The part of a walking robot's foot that touches the floor must move a little, so that a switch inside can report contact. We need six.

Heights are from the floor with the foot standing.
- A ring of 23 mm bore, from 1.2 to 2.7 mm, guides the sole and must keep it from falling out.
- Above the ring is a space 26.5 mm across, with a firm seat at 4.9 mm. The seat carries the leg, up to 6.1 N.
- The switch's body comes down to 3.0 mm in the middle, with terminals 9 mm across and wires 16 mm across.
- Its button hangs to 0.5 mm when free. It closes after 0.3 mm of travel and bottoms after 1.5 mm, which must not happen.

In the air the sole should drop by 1 mm and let the button go. It slides sideways on smooth floors while loaded, and it must not jam when it lands on one edge.

Two stops and a guide call for a flanged cup. Turned from ABS rod, it falls back under its own weight and the button's push.

The cup is 22.7 mm across, with 0.3 mm of play in the ring so that an edge landing doesn't jam it. Its flange is 26 mm across and 1.2 mm thick, too wide for the ring's bore. With the total height at 4.9 mm, the flange meets the seat when standing and lands on the ring after a 1 mm drop.

Inside, a 20 mm bore leaves a floor 1.5 mm thick. That sets the switching: standing, the floor presses the button by 1.0 mm, well past closing and 0.5 mm short of bottoming. Dropped, it just lets the button go. The bore also clears the switch's body and wires.

The wall is 1.35 mm thick. A 0.6 mm chamfer round the tread helps it slide over small ridges.

CAD program (FreeCAD, mm):

```python
"""Sole. A cup that slides in the foot ring. Its flange hangs on the ring in the air, and carries the leg on the floor."""

import FreeCAD as App
import Part
from FreeCAD import Vector

PAD_Z = 1.2
SOLE_D, SOLE_FLANGE, SOLE_FLANGE_T, SOLE_CUP, SOLE_T, SOLE_EDGE = 23, 26, 1.2, 20, 1.5, 0.6
SOLE_TRAVEL = 1
SOLE_PLAY = 0.3
RING_T = 1.5
SOLE_H = PAD_Z + RING_T + SOLE_TRAVEL + SOLE_FLANGE_T  # as it stands, the sole's flange bears on the seat, and the switch carries only the force of its button's spring

sole = Part.makeCylinder((SOLE_D - SOLE_PLAY) / 2, SOLE_H)
sole = sole.makeChamfer(SOLE_EDGE, [e for e in sole.Edges if e.CenterOfMass.z < 0.01])
flange = Part.makeCylinder(SOLE_FLANGE / 2, SOLE_FLANGE_T, Vector(0, 0, SOLE_H - SOLE_FLANGE_T))
cup = Part.makeCylinder(SOLE_CUP / 2, SOLE_H - SOLE_T, Vector(0, 0, SOLE_T))
sole = sole.fuse(flange).removeSplitter().cut(cup)

result = sole
Part.show(result)
```
